- Removable foot for an action camera at the tail of a hoverbike.
- It grips a horizontal 30 x 30 mm square tube with 2 mm walls, which must not be drilled. A 79 mm length of it is free.
- Datum: the tube's centre, x aft, z up.
- A jointed link carries the camera. Its fork has a 6.2 mm gap and an M5 cross screw, and must pivot above the tube, clear of it.
- The 130 g camera sits about 42 mm ahead of the tube's centre and 98 mm above it. At three times its weight that is 0.16 N m, plus vibration.
- It is fitted and removed by hand, with an M5 x 50 thumb screw and a lock nut 8 mm across flats.
- Five a year, indoors.

The load is tiny; what counts is a firm grip that one hand can release. A C-shaped clamp slips over the tube from the front, and the thumb screw pulls its two jaws together behind it. Printed PA12 can flex that much, won't mark the tube, and needs no mould.

The jaws are 6 mm thick and 24 wide, with a 30 mm mouth. The screw passes at x = 24, which leaves 6.5 mm between it and the tube. Under the lower jaw a 15 mm boss has a hexagon pocket, 8.2 mm across flats and 4.7 deep, so the nut can't turn and no spanner is needed. The pocket is open below and 0.2 mm wider than the nut, and the screw must come right out of it before the clamp can leave the tube, so a loose nut would drop each time. The nut is therefore glued into its pocket with epoxy on its six flats, kept off the thread. The glue only has to hold it up against the push of the screw's tip, since the tightened screw pulls it into the pocket. A nut that no longer locks is replaced together with its clamp.

On top, a 6 mm tongue fits the link's fork with 0.2 mm of play. Its pivot is at x = -8, z = 33, 12 mm above the clamp, and its end is rounded to 8 mm radius so that the link can swing.

The part in OpenSCAD (millimetres):

```openscad
// Camera clamp. Slips over the tube from the front; the thumb screw draws its
// jaws shut behind it, and a pocket keeps its nut from turning. Epoxy on the
// nut's flats keeps it from dropping out.

$fn = 96;

CLEAR = 5.5;  // M5 clearance hole
TUBE = 30;
HALF = TUBE / 2;
JAW_T = 6;
JAW_W = 24;
JAW_REACH = 32;
THUMB_X = 24;
FOOT_PIVOT = [-8, 33];
KNUCKLE_R = 8;
TONGUE_W = 6;
NUT_FLATS = 8;
NUT_H = 4.7;
NUT_BOSS_D = 15;
CORNER_R = 3;
eps = 0.01;

module jaws() {
    rotate([90, 0, 0])
        linear_extrude(JAW_W, center = true)
            difference() {
                offset(r = CORNER_R) offset(delta = -CORNER_R)
                    translate([-HALF - JAW_T, -HALF - JAW_T])
                        square([HALF + JAW_T + JAW_REACH, TUBE + 2 * JAW_T]);
                translate([-HALF, -HALF])
                    square([2 * JAW_REACH, TUBE]);
            }
}

module tongue() {
    drop = FOOT_PIVOT[1] - HALF - 1;
    rotate([90, 0, 0])
        linear_extrude(TONGUE_W, center = true)
            translate(FOOT_PIVOT)
                difference() {
                    union() {
                        circle(KNUCKLE_R);
                        translate([-KNUCKLE_R, -drop])
                            square([2 * KNUCKLE_R, drop]);
                    }
                    circle(d = CLEAR);
                }
}

module nut_boss() {
    translate([THUMB_X, 0, -HALF - JAW_T - NUT_H])
        cylinder(d = NUT_BOSS_D, h = JAW_T + NUT_H);
}

module screw_hole() {
    translate([THUMB_X, 0, 0])
        cylinder(d = CLEAR, h = TUBE + 2 * JAW_T + 2 * eps, center = true);
}

module nut_pocket() {
    translate([THUMB_X, 0, -HALF - JAW_T - NUT_H - eps])
        cylinder(r = (NUT_FLATS + 0.2) / 2 / cos(30), h = NUT_H + eps, $fn = 6);
}

difference() {
    union() {
        jaws();
        tongue();
        nut_boss();
    }
    screw_hole();
    nut_pocket();
}
```
